- Closes one end of a slide's carriage and turns two rows of 4 mm balls back into it. 6,000 a year, two per slide.
- Datum: carriage end face x = 0, outward positive; mounting face z = 0; mid-plane y = 0.
- Loaded rows at y = ±19.75, return bores of 4.3 mm at y = ±13.25, all at z = 15. Separate half-round guides, R2.1 and 8 mm long, form the inner wall of each turn.
- Carriage: centring bore 16 mm across, 1.5 mm deep, at z = 23; M2.5 threads at (±15, 22.5) and (±6, 12).
- A 12 mm screw passes at z = 23.
- A steel plate lies at x = 8, with a soft wiper in the last 1 mm.
- M3 grease nipple at (14.5, 28.5), to feed screw and both turns.
- A 0.6 mm wire on each side crosses the outer face at z = 15 from y = 22.35 to 10.8, then hooks 2.7 mm inward.
- Room: walls at y = ±20 with a 4 mm raceway at each row, floor z = 6, top z = 33.

Ball turns, grease ways, wire grooves and screw seats in one small piece call for moulding, and acetal runs well against steel balls.

The body is 7 mm thick. The turn has a 3.25 mm radius and a 4.3 mm channel, so it is 5.4 mm deep and leaves 1.6 mm of wall outside it, or 1 mm under the wire's groove. Tongues of 1.75 mm radius reach into the base's raceways and scoop the balls out.

A 15.8 mm pilot centres the cap in the carriage, and the 12.8 mm bore clears the screw by 0.4 mm.

Five bosses 1 mm high carry the steel plate. The screws clamp on these, so the wiper is squeezed by a set amount. Cored pockets 5 mm deep thin the solid areas, which would otherwise sink.

Grooves 1.5 mm wide in the inner face take grease from the nipple to the screw and on to both turns. The wires lie in grooves 0.6 mm deep, flush with the face. Only the nipple's hole is drilled and tapped after moulding.

The part in build123d (millimetres):

```python
"""End cap. Turns both rows of guide balls"""

import functools
import math
from build123d import *

AXIS_Z = 23  # the screw, over the mounting face
EDGE = 0.5  # the tongues' cut-back begins this far inside the cap's flank
DRAFT = 1
SLOPE = math.tan(math.radians(DRAFT))
CLEAR = {2.5: 2.9, 3: 3.4, 4: 4.5, 5: 5.5}


def both_sides(*places):
    return [(side * y, z) for y, z in places for side in (1, -1)]


ROW_Y, ROW_Z, TURN_R = 19.75, 15, 3.25
TURN_Y = ROW_Y - TURN_R
RETURN_Y = TURN_Y - TURN_R
RETURN_D = 4.3
WIRE_D, WIRE_Y, WIRE_BEND = 0.6, 22.35, 1.5
HOOK_Y, HOOK_L = 10.8, 2.7
CARRIAGE_W = 39
PILOT_D, PILOT_L, PILOT_PLAY = 16, 1, 0.2
CAP_SCREWS = both_sides((15, 22.5), (6, 12))
CAP_T, CAP_LOW, CAP_TOP, CAP_CORNER, CAP_R, CAP_BORE = 7, 8.5, 32, 2, 1, 12.8
TONGUE_R, TONGUE_X = 1.75, 3
GUIDE_R, GUIDE_L, GUIDE_PLAY = 2.1, 8, 0.1
NIPPLE_AT, NIPPLE_CORE = (14.5, 28.5), 2.4  # M3
CAP_CORES = {4: both_sides((9, 28), (10, 21.8)) + [(0, 12.5), (-NIPPLE_AT[0], NIPPLE_AT[1])],
             3: both_sides((7.5, 16.6)), 2.4: both_sides((10.3, 11))}  # diameters and places of the cored pockets
CAP_CORE_DEPTH = 5
GREASE_W, GREASE_DEPTH = 1.5, 0.8
WIRE_GROOVE_W, WIRE_GROOVE_DEPTH = 0.8, 0.6
BOSS_D = 4.6
BOSS_H = 1
UP = (Align.CENTER, Align.CENTER, Align.MIN)
DOWN = (Align.CENTER, Align.CENTER, Align.MAX)


def face_x(x, way=1):
    """A face across the travel at x that looks along way; its own x and y are way * Y and Z."""
    return Plane((x, 0, 0), x_dir=(0, way, 0), z_dir=(way, 0, 0))


def cap_corners():
    side = [(CARRIAGE_W / 2, CAP_LOW), (CARRIAGE_W / 2, CAP_TOP - CAP_CORNER), (CARRIAGE_W / 2 - CAP_CORNER, CAP_TOP)]
    return side + [(-y, z) for y, z in reversed(side)]


@functools.cache
def cap_outline():
    with BuildSketch() as outline:
        Polygon(*cap_corners(), align=None)
        fillet(outline.vertices(), CAP_R)
    return outline.sketch


@functools.cache
def ball_turns():
    """The two ball turns of an end cap, with the seats of their guides and the cut-back of the tongues."""
    with BuildPart() as turns:
        with BuildSketch(Plane.YZ):
            with Locations((TURN_Y, ROW_Z)):
                SlotCenterToCenter(2 * TURN_R, RETURN_D)
                Rectangle(2 * (GUIDE_R + GUIDE_PLAY), GUIDE_L + 2 * GUIDE_PLAY)
            split(bisect_by=Plane.YZ.offset(TURN_Y), keep=Keep.BOTTOM)
        revolve(axis=Axis((0, TURN_Y, 0), (0, 0, 1)), revolution_arc=180)
        with Locations((0, CARRIAGE_W / 2 - EDGE, ROW_Z)):
            Box(TONGUE_X, 2 * RETURN_D, 2 * TONGUE_R + 0.1, align=(Align.MIN, Align.MIN, Align.CENTER))
        mirror(about=Plane.XZ)
    return turns.part


@functools.cache
def grease_ways():
    """Grooves in the cap's inner face, from the nipple to the screw and on to both ball turns."""
    with BuildPart() as ways:
        with BuildSketch(face_x(GREASE_DEPTH)):
            for end in (NIPPLE_AT, *both_sides((RETURN_Y, ROW_Z))):
                SlotCenterPoint(((end[0]) / 2, (end[1] + AXIS_Z) / 2), end, GREASE_W)
        extrude(amount=-GREASE_DEPTH - PILOT_L)
    return ways.part


@functools.cache
def cap_bore():
    with BuildPart() as bore:
        with Locations(face_x(CAP_T)), Locations((0, AXIS_Z)):
            Cone(CAP_BORE / 2, CAP_BORE / 2 + CAP_T * SLOPE, CAP_T + PILOT_L, align=DOWN)
    return bore.part


@functools.cache
def cap_moulding():
    """The end cap as it leaves the mould; X runs outward from the carriage's end."""
    floor, top, under = CAP_T - WIRE_GROOVE_DEPTH, CAP_T + BOSS_H, (HOOK_Y + WIRE_GROOVE_W / 2, WIRE_Y - WIRE_D / 2)
    with BuildPart() as cap:
        with BuildSketch(Plane.YZ):
            add(cap_outline())
        extrude(amount=CAP_T, taper=DRAFT)
        with Locations(face_x(0)), Locations(*both_sides((ROW_Y, ROW_Z))):
            Cone(TONGUE_R, TONGUE_R - CAP_T * SLOPE, CAP_T, align=UP)  # tongues that scoop the balls out of the raceways
        with Locations(face_x(0, -1)), Locations((0, AXIS_Z)):
            Cone((PILOT_D - PILOT_PLAY) / 2, (PILOT_D - PILOT_PLAY) / 2 - 0.2, PILOT_L, align=UP)
        add(cap_bore(), mode=Mode.SUBTRACT)
        with Locations(face_x(CAP_T)), Locations(*CAP_SCREWS, NIPPLE_AT):
            Cone(BOSS_D / 2, BOSS_D / 2 - BOSS_H * SLOPE, BOSS_H, align=UP)
        for d, places in ((CLEAR[2.5], CAP_SCREWS), (NIPPLE_CORE, [NIPPLE_AT])):
            with Locations(face_x(top)), Locations(*places):
                Cone(d / 2 - top * SLOPE, d / 2, top, align=DOWN, mode=Mode.SUBTRACT)
        with Locations(face_x(CAP_T)):
            for d, places in CAP_CORES.items():
                with Locations(*places):
                    Cone(d / 2 - CAP_CORE_DEPTH * SLOPE, d / 2, CAP_CORE_DEPTH, align=DOWN, mode=Mode.SUBTRACT)
        add(ball_turns(), mode=Mode.SUBTRACT)
        add(grease_ways(), mode=Mode.SUBTRACT)
        with BuildSketch(Plane.XY.offset(ROW_Z)):  # grooves for the wires, with a hole for each hook
            with Locations((floor - HOOK_L, HOOK_Y - WIRE_GROOVE_W / 2)):
                Rectangle(CAP_T, WIRE_Y, align=(Align.MIN, Align.MIN))
            with Locations((0, sum(under) / 2)):
                RectangleRounded(2 * floor, under[1] - under[0], WIRE_BEND - WIRE_D / 2, mode=Mode.SUBTRACT)
            mirror(about=Plane.XZ)
        extrude(amount=WIRE_GROOVE_W / 2, both=True, mode=Mode.SUBTRACT)
    return cap.part


with BuildPart() as cap:
    add(cap_moulding())
    with Locations(face_x(CAP_T + BOSS_H)), Locations(NIPPLE_AT):
        Hole(3 / 2)

result = cap.part
```
